This is the shell of an electromagnetic striker: it holds the coil, carries its magnetic flux back round the outside and joins the parts above and below.

Heights are from its underside, on the axis:
- Nose: screws in from below, M10 x 1, threaded end 7.5 mm long, shoulder at 0.
- Pole piece: flange 24.2 mm across, stands on a seat at 8. The coil's bobbin, also 24.2, stands on it and is potted in.
- Cap: screws in from above, M28 x 1, spigot 8 mm long, shoulder at 29.5.
- Lead: 3 mm, soldered to four pads on a 2.5 mm grid centred at 15.5 on one side, after the coil is in. It leaves upwards.

The plunger inside is 9.94 mm across. Recoil is 35 N, up to 90 times a second, and the coil gives off up to 23 W in bursts. Oily hands touch the outside. 2,000 a year.

Flux sets the wall, since 35 N hardly loads it. The plunger's section is 78 mm². With 31 mm outside and a 24.4 mm bore, the wall is 3.3 mm and has 287 mm², 3.7 times as much. Beside the M28 thread only 1.5 mm remains, but even where the lead's slot cuts into it that is some 130 mm². So the plunger saturates before the shell does.

Free-cutting steel carries flux well enough and turns quickly. The bore leaves 0.1 mm round the bobbin, a thin resin bond that lets heat out. The 8 mm floor gives the nose its whole thread.

The cap's thread is 10 mm deep, with a plain 27 mm bore for 2 mm below it as runout. Outside, bore and cap thread come from one chucking, so cap and coil line up; the nose's thread follows in a second. A milled slot, 6 mm wide and 10 high, opens over the pads for soldering. Chrome keeps rust off.

CAD program (CadQuery, mm):

```python
"""Head body."""

import cadquery as cq

FINE_PITCH = 1
LEAD_IN = 0.5
BODY_D = 31
BODY_L = 29.5
BODY_BORE, BODY_FLOOR, BODY_THREAD_D, BODY_THREAD_L, BODY_MOUTH = 24.4, 8, 28, 10, 12
LEAD_SLOT_Z, LEAD_SLOT_L, LEAD_SLOT_W = 17.5, 4, 6  # the lead is soldered on through this slot, which is then filled with resin
NOSE_D = 10

body = (
    cq.Workplane("XY")
    .circle(BODY_D / 2)
    .extrude(BODY_L)
    .edges("%CIRCLE")
    .chamfer(LEAD_IN)
    .faces(">Z")
    .workplane()
    .cboreHole(BODY_THREAD_D - FINE_PITCH, BODY_THREAD_D, BODY_THREAD_L, BODY_MOUTH)
    .faces(">Z")
    .workplane()
    .hole(BODY_BORE, BODY_L - BODY_FLOOR)
    .faces(">Z")
    .workplane()
    .hole(NOSE_D)
)

lead_slot = (
    cq.Workplane("XZ")
    .center(0, LEAD_SLOT_Z)
    .slot2D(LEAD_SLOT_L + LEAD_SLOT_W, LEAD_SLOT_W, 90)
    .extrude(-BODY_D)
)

result = body.cut(lead_slot)
```
